A power socket stands up through a window in a motor's inner floor. It needs steadying there while a plug is pushed on, and brake dust from below must not reach the contacts.

Datum: the floor's top face, at the window's middle; x points away from the motor's axis. The window is 15 mm in x and 41 mm in y, with R4.5 corners, through a 7 mm floor. The socket in its middle is 12 x 38 mm with R3 corners, and its face stands 1.5 mm above the floor. The plug seats on that face and mustn't be held off. On the +x side the floor runs into the casting's corner radius right at the window's edge; on the -x side it is flat for several millimetres.

The part goes in from above after the socket is in place. It sees 100 °C for long periods. 1,500 a year.

Long heat and a soft fit round a plastic socket point to silicone, moulded as one sleeve.

The body stands in the 1.5 mm space between window and socket with 0.1 mm of play on either side: 14.8 x 40.8 mm outside, 12.2 x 38.2 mm inside, so the wall is 1.3 mm all round. It reaches the full 7 mm through the floor, which gives the socket a long support and the dust a long path. A 0.5 mm chamfer at the lower end helps it in.

A plain sleeve with exactly the sizes of the window and the socket has nothing to squeeze it. A wall moulded only 0.1 mm thin then leaves a gap that lets dust past and the socket rock. So a bead 0.3 mm high and 1 mm wide runs all the way round, one inside and one outside, halfway down the floor. Across both beads the sleeve is 1.9 mm thick, so the space squeezes it by 0.4 mm, and still by 0.3 mm if the wall is 0.1 mm thin. Squeezed rubber has to go somewhere, and the play beside the beads gives it room. If the socket is pushed sideways by 0.2 mm, the play on both faces of the wall is used up, and the wall backs the beads up. The sleeve goes in wetted with alcohol, which dries off and leaves nothing on the brake below.

The head is 1.5 mm thick and ends level with the socket's face, so the plug still seats. It has a 2 mm lip on the -x side only, where the floor is flat. On the +x side a lip would ride up on the casting's radius. The lip also stops the sleeve from being pushed through.

The model, in build123d:

```python
"""Lead grommet. Pushed in round the power socket: it steadies it in the window, and keeps the brake's dust from the plugs; z = 0 on the floor"""

from build123d import *

HOUSING_END = 192
DUCT_T = 12
DUCT_CORNER = 3
SOCKET_W = 38
SOCKET_ROOM = 1.5
WINDOW = (DUCT_T + 2 * SOCKET_ROOM, SOCKET_W + 2 * SOCKET_ROOM, DUCT_CORNER + SOCKET_ROOM)
GROMMET_HEAD = 1.5
GROMMET_LIP = 2
GROMMET_PLAY = 0.1  # between the wall and the window, and between the wall and the socket: room for the squeezed beads
BEAD_H, BEAD_W = 0.3, 1
BRAKE_END = 211
FLOOR_AT = 218
BRAKE_SEAT = BRAKE_END - HOUSING_END
FLOOR = FLOOR_AT - HOUSING_END
BEAD_AT = (BRAKE_SEAT - FLOOR) / 2
BEAD = [(BEAD_AT - BEAD_W / 2, 0), (BEAD_AT, BEAD_H), (BEAD_AT + BEAD_W / 2, 0)]  # z, and height above the wall


def round_socket(room):
    """Width, length and corner radius of an outline that stands off the socket by this room."""
    return DUCT_T + 2 * room, SOCKET_W + 2 * room, DUCT_CORNER + room

with BuildPart() as grommet:
    with BuildSketch():
        with Locations((-GROMMET_LIP / 2, 0)):
            RectangleRounded(WINDOW[0] + GROMMET_LIP, *WINDOW[1:])
    extrude(amount=GROMMET_HEAD)
    with BuildSketch():
        RectangleRounded(*round_socket(SOCKET_ROOM - GROMMET_PLAY))
    extrude(amount=BRAKE_SEAT - FLOOR)
    chamfer(grommet.edges().group_by(Axis.Z)[0], 0.5)
    for z, height in BEAD:  # the outer bead, squeezed by the window
        with BuildSketch(Plane.XY.offset(z)):
            RectangleRounded(*round_socket(SOCKET_ROOM - GROMMET_PLAY + height))
    loft(ruled=True)
    for z, height in [(BRAKE_SEAT - FLOOR, 0), *BEAD, (FLOOR - BRAKE_SEAT, 0)]:  # the bore, which leaves the inner bead standing
        with BuildSketch(Plane.XY.offset(z)):
            RectangleRounded(*round_socket(GROMMET_PLAY - height))
    loft(ruled=True, mode=Mode.SUBTRACT)

result = grommet.part
```
